This part ties a router frame together at its corners: front right and, turned round, rear left. Measure from the bench and from the middle line of the side beam, with outboard positive. A cross member, 20 mm high, lies on the bench and has a T-slot at 10 mm height. The side beam stands on it, 20 mm wide, from 20 to 80 mm height, with M5 threads in its end at 30 and 70 mm. Both end flush.

At the front, an M5 screw that tightens a drive belt to 80 N must pull against this part, 17 mm outboard at 50 mm height. The frame also has to stay square under 60 N of cutting force. Screw heads should not stand out, since people reach past the corners. Quantity: 400 a year.

Beam and cross member end in one plane, so a flat plate joins them without a bend. It is 6 mm 6061-T6, laser cut, then counterbored on the mill.

Two screws go into the beam's end and two into T-nuts in the cross member, one under the beam and one 30 mm inboard. That spread is what resists racking. The counterbores are 10.5 mm wide and 3 mm deep, which sinks an M5 button head and leaves 3 mm of metal under it.

The plate reaches 26 mm outboard to take the belt screw in a fifth counterbore. That leaves 26 - 17 - 5.25 = 3.75 mm of metal beside it. A belt screw drawn by a nut in front of the plate would stand out by 12.5 mm, where people reach past. So this one is an M5 x 20 button head, sunk like the others and turned with a key from the front. It pulls on the belt's clamp, which stands 12 mm behind the plate and has an M5 thread 10.3 mm deep. The screw starts 20 - 3 - 12 = 5 mm deep in that thread, which leaves 5.3 mm to tighten the belt. That is enough, since the belt can be set in its clamp by steps of one 3 mm tooth. The belt drive's designer is asked for this screw, in place of an M5 x 35 with a washer and a nut. The belt's 80 N acts 7 mm outside the beam's face. Spreading at 45 degrees from the 9.5 mm head, it bends a strip 9.5 + 2 x 7 = 23.5 mm wide there. The counterbore ends 1.75 mm short of that line, so the strip is 6 mm thick, with a section modulus of 23.5 x 6 x 6 / 6 = 141 mm3. So the bending stress is 80 x 7 / 141, about 4 MPa, and 6061-T6 yields at about 240 MPa. Inboard it reaches 42 mm, with the upper corner cut off at 45 degrees. All corners have a 2 mm radius.

CAD program (FreeCAD, mm):

```python
"""Right corner plate."""

import FreeCAD as App
import Part
from FreeCAD import Vector

CLEARANCE = {3: 3.4, 4: 4.5, 5: 5.5}
BUTTON_BORE, BUTTON_SINK = 10.5, 3
GRID = 20
SLOT_Z = [GRID / 2 + k * GRID for k in range(4)]  # heights of the frame's slots and core holes
PLATE_T = 6
PLATE_CORNER = 2
CORNER_OUT, CORNER_IN, CORNER_HIGH, CORNER_CUT = 26, 42, 80, 21
CORNER_END_HOLES = [(0, SLOT_Z[1]), (0, SLOT_Z[3])]
CORNER_NUT_HOLES = [(0, SLOT_Z[0]), (30, SLOT_Z[0])]
Y_DRAW_HEIGHT = 7
CORNER_DRAW_HOLE = (-GRID / 2 - Y_DRAW_HEIGHT, SLOT_Z[2])  # for the belt screw, a sunk button head


CORNER_OUTLINE = [(-CORNER_OUT, 0), (CORNER_IN, 0), (CORNER_IN, CORNER_HIGH - CORNER_CUT), (CORNER_IN - CORNER_CUT, CORNER_HIGH), (-CORNER_OUT, CORNER_HIGH)]


def frame_plate(corners, screws):
    points = [Vector(x, y, 0) for x, y in corners]
    plate = Part.Face(Part.makePolygon(points + points[:1])).extrude(Vector(0, 0, PLATE_T))
    upright = [e for e in plate.Edges if abs(e.CenterOfMass.z - PLATE_T / 2) < 1e-4]
    plate = plate.makeFillet(PLATE_CORNER, upright)
    for x, y in screws:
        plate = plate.cut(Part.makeCylinder(CLEARANCE[5] / 2, PLATE_T, Vector(x, y, 0)))
        plate = plate.cut(Part.makeCylinder(BUTTON_BORE / 2, BUTTON_SINK, Vector(x, y, PLATE_T - BUTTON_SINK)))
    return plate


def make_left_corner_plate():
    return frame_plate(CORNER_OUTLINE, CORNER_END_HOLES + CORNER_NUT_HOLES + [CORNER_DRAW_HOLE])


result = make_left_corner_plate().mirror(Vector(0, 0, 0), Vector(1, 0, 0))
Part.show(result)
```
